- Carries a filter plate directly over a low collection plate, so that each well drips into the one below.
- It stands on the rim of a riser in which the collection plate sits. Datum: the collection plate's foot. The rim is 132.36 x 90.08 mm outside with R3.5 corners, and 3 mm high; its top land is 0.5 mm wide.
- Collection plate: foot 127.76 x 85.48 mm with a flange up to 8 mm high, body up to 125.2 x 82.9 mm, mouths at 14.35 mm. They should end 1 to 3 mm inside the filter plate's skirt.
- On top: the filter plate, with the same foot size, or a riser with a foot of 128.16 x 85.88 mm and 5.5 mm high.
- Clamp load 3,920 N, straight down.
- Solvent drips. 300 a year.

The heights come first. With the mouths at 14.35 mm, a seat at 12.5 mm puts them 1.85 mm inside the skirt above.

From below there are three steps. A pocket of 132.76 x 90.48 mm, 3 mm deep, fits over the riser's rim with 0.4 mm of play and keeps the collar from sliding. Above it, room of 128.96 x 86.68 mm up to 8.5 mm clears the tallest flange. Then a window of 125.8 x 83.5 mm lets the body through, with a 1 mm lead-in, because the collar is lowered over a plate that the user can hardly see.

This leaves a ledge 4 mm thick under the filter plate. The nest above it is 3 mm deep and also takes a riser's foot. The load passes through the rim's narrow land, about 220 mm², at 18 MPa. 6061-T6 bears that easily. It is milled from both sides and anodised.

CAD program (CadQuery, mm):

```python
"""Elution collar. Stands on a riser's rim, round the collection plate in that riser, and carries a low filter plate right over its wells. From the collection plate's foot."""

import cadquery as cq

PLATE_L = 127.76
PLATE_W = 85.48
NEST_PLAY, NEST_R, NEST_LEAD = 0.6, 1.5, 1.5  # a nest takes corners down to the standard's R1.58
NEST_WINDOW, WINDOW_LEAD = (125.8, 83.5, 2.2), 1  # passes the largest body of ANSI/SLAS 3, 125.2 x 82.9, and leaves a ledge of 1 for the skirt above
RIM_W = 2
RIM_H = 3
RISER_PLAY = 0.2
ELUTION_SEAT, FLANGE_ROOM = 12.5, 8.5  # over the foot of a collection plate; the tallest flange of ANSI/SLAS 3 is 8


def oblong(length, width, radius):
    """A rectangle with round corners."""
    return cq.Sketch().rect(length, width).vertices().fillet(radius)


def footprint(play, radius):
    """The ANSI/SLAS 1 footprint, this much longer and wider."""
    return oblong(PLATE_L + play, PLATE_W + play, radius)


def prism(sketch, height, z=0):
    return cq.Workplane("XY", origin=(0, 0, z)).placeSketch(sketch).extrude(height)


def nest(top, depth):
    """A pocket for a plate's skirt, with a lead-in all round."""
    mouth = (
        prism(footprint(NEST_PLAY + 2 * NEST_LEAD, NEST_R + NEST_LEAD), depth, top - NEST_LEAD)
        .faces("<Z").edges().chamfer(NEST_LEAD)
    )
    return prism(footprint(NEST_PLAY, NEST_R), depth, top - depth).union(mouth)


def nest_window(height, mouth):
    """Lets the body of a collection plate rise into the skirt of the plate above. mouth: the height of its lead-in from below."""
    length, width, radius = NEST_WINDOW
    funnel = (
        prism(
            oblong(length + 2 * WINDOW_LEAD, width + 2 * WINDOW_LEAD, radius + WINDOW_LEAD),
            2 * WINDOW_LEAD,
            mouth - WINDOW_LEAD,
        )
        .faces(">Z").edges().chamfer(WINDOW_LEAD)
    )
    return prism(oblong(length, width, radius), height).union(funnel)


def riser_outline(play=0):
    return footprint(NEST_PLAY + 2 * RIM_W + play, NEST_R + RIM_W + play / 2)


result = (
    prism(riser_outline(2 * (RISER_PLAY + RIM_W)), ELUTION_SEAT + RIM_H)
    .cut(prism(riser_outline(2 * RISER_PLAY), RIM_H))
    .cut(prism(footprint(2 * NEST_PLAY, NEST_WINDOW[2]), FLANGE_ROOM))
    .cut(nest(ELUTION_SEAT + RIM_H, RIM_H))
    .cut(nest_window(ELUTION_SEAT, FLANGE_ROOM))
)
```
